Four power leads enter a motor under a plastic hood. This board joins three of them to the stator's pins, lets the earth core pass, and must keep a 20 N pull on the leads away from those pins.

Datum: motor axis, and the housing's rear end face, on which the board lies.
- The housing's top wall, of aluminium, ends in a face 0.3 thick, from 7.2 to 7.5 above the axis. The leads pull forward, towards it.
- Lead cores, 0.5 thick, at 9.1 high: 4.2 and 1.8 either side of the middle.
- Pins, 0.4 thick: (1.5, 5.8), (0, 6.05), (-1.5, 5.8).
- Above 7.5, the hood leaves 10.2 x 2.7 with R0.7 upper corners and sides leaning in 1°.
- Below, a channel 5.4 wide with R1.1 corners begins at 4.9. It is cut in the aluminium rear bracket, whose top is at 7.4.

Up to 4 A. The space behind it is filled with epoxy after soldering. 4,000 a year.

The pull should end at the housing, so the board is a T. Its head lies in the hood with the leads, and its tongue hangs down behind the housing's wall and bears on that end face. The epoxy behind the tongue keeps it from tilting off the pins.

FR4, 0.8 thick, is enough. 20 N at 9.1 bends the board about the wall's upper edge at 7.5 with 32 N mm. Across the 4.8 tongue that is 62 MPa, well below what the laminate stands.

The head is 10 x 2.6 with R0.6 corners, and just fits the hood. The tongue reaches down to 5.0, with R1 corners, and has 0.3 a side in the channel. The radius in the two necks keeps a crack from starting where the bending is greatest. At R0.5 the necks would clear the channel's upper edges by only 0.05, less than the 0.1 that the holes leave round the pins, so the board could settle onto those edges and not onto the pins. They are R0.3, the largest that leaves 0.1.

All seven holes are 0.6, which takes the 0.5 cores and lets the 0.4 pins find their way from the front.

Bare laminate would join nothing, so the board has a 1.0 pad round every hole, and three copper tracks, 0.7 wide and 0.07 thick, from U, V and W to the pins. Each track bends at 7.6, straight above its pin, which keeps at least 0.25 between the tracks, and from copper to the board's edge. In the longest, about 5 long, 4 A leaves only 0.03 W. All the copper lies on the rear face: on the front the tracks would press on the housing's aluminium end, with only the solder mask between a phase and earth. At the rear, the leads' pull also presses their pads onto the laminate, not off it.

The model, in build123d:

```python
"""Lead board. Joins the flying leads to the stator's pins, and anchors them: its tongue bears on the housing's end"""

from build123d import *

FLANGE = 15
BOND = 0.02
BOARD_T = 0.8
PAD_PITCH = 1.5
PAD_Y, MIDDLE_PAD_Y = 5.8, 6.05  # the middle pin stands higher, clear of a wire in the stator
LEAD_X = (4.2, 1.8, -1.8, -4.2)  # U, V, W, earth
LEAD_Y = 9.1
LEAD_BOARD_W, LEAD_BOARD_H, LEAD_BOARD_R, LEAD_BOARD_HOLE_D = 10, 2.6, 0.6, 0.6
LEAD_TONGUE_W, LEAD_TONGUE_Y, LEAD_TONGUE_R, LEAD_NECK_R = 4.8, 5, 1, 0.3  # larger necks would come too near the channel's upper edges
PAD_D, TRACK_W, COPPER_T = 1, 0.7, 0.07
TRACK_BEND_Y = 7.6  # each track bends here, straight above its pin
PHASE_PADS = [(PAD_PITCH, PAD_Y), (0, MIDDLE_PAD_Y), (-PAD_PITCH, PAD_Y)]
LEAD_PADS = [(x, LEAD_Y) for x in LEAD_X]


def lead_board_outline():
    """A head in the hood, and a tongue in the bracket's channel"""
    with BuildSketch(mode=Mode.PRIVATE) as outline:
        with Locations((0, FLANGE / 2)):
            Rectangle(LEAD_BOARD_W, LEAD_BOARD_H, align=(Align.CENTER, Align.MIN))
            Rectangle(LEAD_TONGUE_W, FLANGE / 2 - LEAD_TONGUE_Y, align=(Align.CENTER, Align.MAX))
        fillet([v for v in outline.vertices() if abs(v.X) > LEAD_TONGUE_W], LEAD_BOARD_R)
        fillet([v for v in outline.vertices().group_by(Axis.Y)[1] if abs(v.X) < LEAD_TONGUE_W / 2 + BOND], LEAD_NECK_R)
        fillet(outline.vertices().group_by(Axis.Y)[0], LEAD_TONGUE_R)
    return outline.sketch


with BuildPart() as board:
    extrude(lead_board_outline(), amount=BOARD_T)
    with BuildSketch(Plane.XY.offset(BOARD_T)):  # copper, on the rear face only: the front bears on the housing
        with Locations(*LEAD_PADS, *PHASE_PADS):
            Circle(PAD_D / 2)
        for lead, pin in zip(LEAD_PADS, PHASE_PADS):  # the earth has no track
            bend = (pin[0], TRACK_BEND_Y)
            for end in (lead, pin):
                SlotCenterPoint((Vector(bend) + Vector(end)) / 2, end, TRACK_W)
    extrude(amount=COPPER_T)
    with Locations(*LEAD_PADS, *PHASE_PADS):
        Hole(LEAD_BOARD_HOLE_D / 2)

result = board.part
```
